Behind the left elbow of a white robot hangs a bare motor between two arm plates. Give it a faceted cap that a technician can pull off backwards.

Datum: the upright elbow axis and the elbow's mid-height.
- Arm plates: outer faces 28.35 mm each side of the arm's middle; rear edges 58 mm behind the axis.
- Threads: two M3 in the inboard plate, 50 mm behind and 30 mm below, and 36 mm behind and 28 mm below.
- Motor: 42 mm across, centred 40 mm behind, reaching 86 mm down. Its socket, 14 mm wide, extends to 73 mm behind, between 37 and 53 mm below. A 5 mm cable comes down into it from above, 67 mm behind.
- Forearm cover: at full swing its rim comes back to 18 mm behind the axis, 31 mm to the side.
- Upper arm cover: ends on a slope from 41 mm behind, 2 mm below, to 5 mm behind, 24 mm above.

It bears only knocks. 12 a year.

To come off backwards, the cap must be open toward the elbow. It is a U: a thick back with a cheek over each arm plate, open above and below, so the motor's lower end stays uncovered. Resin printing gives the facets and the stepped inside in one piece, without a tool for 12 a year.

The slot inside touches the inboard plate, where the screws are, and leaves 0.4 mm at the outboard one, so it slides on. It ends 59 mm behind the axis, 1 mm past the plates. A bay to 63 mm clears the motor, and a deeper pocket, 18 mm wide and to 75 mm, takes its socket.

The cap is 74 mm wide and shrinks toward both sides. That draws its front edge back to 19 mm behind the axis where the forearm's rim passes.

That clears the rim but not a finger: the gap between them closes from 25 mm with the arm straight to under 2 mm at full swing. The elbow's drive gives up to 10 N m, which is about 280 N at the rim, 36 mm from the axis. A shorter cap wouldn't help, since the rim passes the arm plates as closely. So the forearm cover's designer is asked to start that cover 46 mm ahead of the axis over its whole height, not 6 mm. Then 41 mm stay open to the cap at full swing, and 26 mm to the upper arm cover, where a start at 40 mm would leave only 20 mm. A finger needs 25 mm (ISO 13854). The elbow isn't to be driven until the shorter forearm cover is on.

Two M3 × 12 screws go through the inboard cheek only. Their heads sit in 6.5 mm recesses and clamp 6 mm of resin.

CAD program (CadQuery, mm):

```python
"""Elbow cap left."""

import cadquery as cq

PLATE = 6.35
CLEAR = {2.5: 2.9, 3: 3.4, 4: 4.5, 5: 5.5, 6: 6.6, 8: 9, 10: 11}
ELBOW_CAP, CAP_HALF = [(-87, -38), (-64, -14), (-37, -12), (-24, -3), (-17, -17), (-23, -46), (-46, -64), (-70, -64)], 37
ARM_GAP = 22
CAP_SCREWS = [(-50, -30), (-36, -28)]


def slab(points, z0, z1):
    """An outline in x, y between two heights."""
    return cq.Workplane("XY", origin=(0, 0, z0)).polyline(points).close().extrude(z1 - z0)


def make_elbow_cap_right():
    def ring(y, f):
        return cq.Wire.makePolygon([cq.Vector(-50 + (x + 50) * f, y, -30 + (z + 30) * f) for x, z in ELBOW_CAP], close=True)

    rings = [ring(-CAP_HALF, 0.62), ring(-30, 0.94), ring(-18, 1), ring(18, 1), ring(30, 0.94), ring(CAP_HALF, 0.62)]
    cap = cq.Workplane(obj=cq.Solid.makeLoft(rings, True))
    cap = cap.cut(slab([(0, -ARM_GAP - PLATE - 0.4), (0, ARM_GAP + PLATE), (-59, ARM_GAP + PLATE), (-59, 15), (-63, 9), (-63, -9), (-59, -15), (-59, -ARM_GAP - PLATE - 0.4)], -80, 10))
    cap = cap.cut(cq.Workplane("XY").box(15, 18, 63.5, centered=False).translate((-75, -9, -53.5)))
    screws = cq.Workplane("XZ").pushPoints(CAP_SCREWS).circle(CLEAR[3] / 2).extrude(-60)
    heads = cq.Workplane("XZ", origin=(0, ARM_GAP + PLATE + 6, 0)).pushPoints(CAP_SCREWS).circle(6.5 / 2).extrude(-30)
    return cap.cut(screws).cut(heads)


part = make_elbow_cap_right()

result = part.mirror("XZ")
```
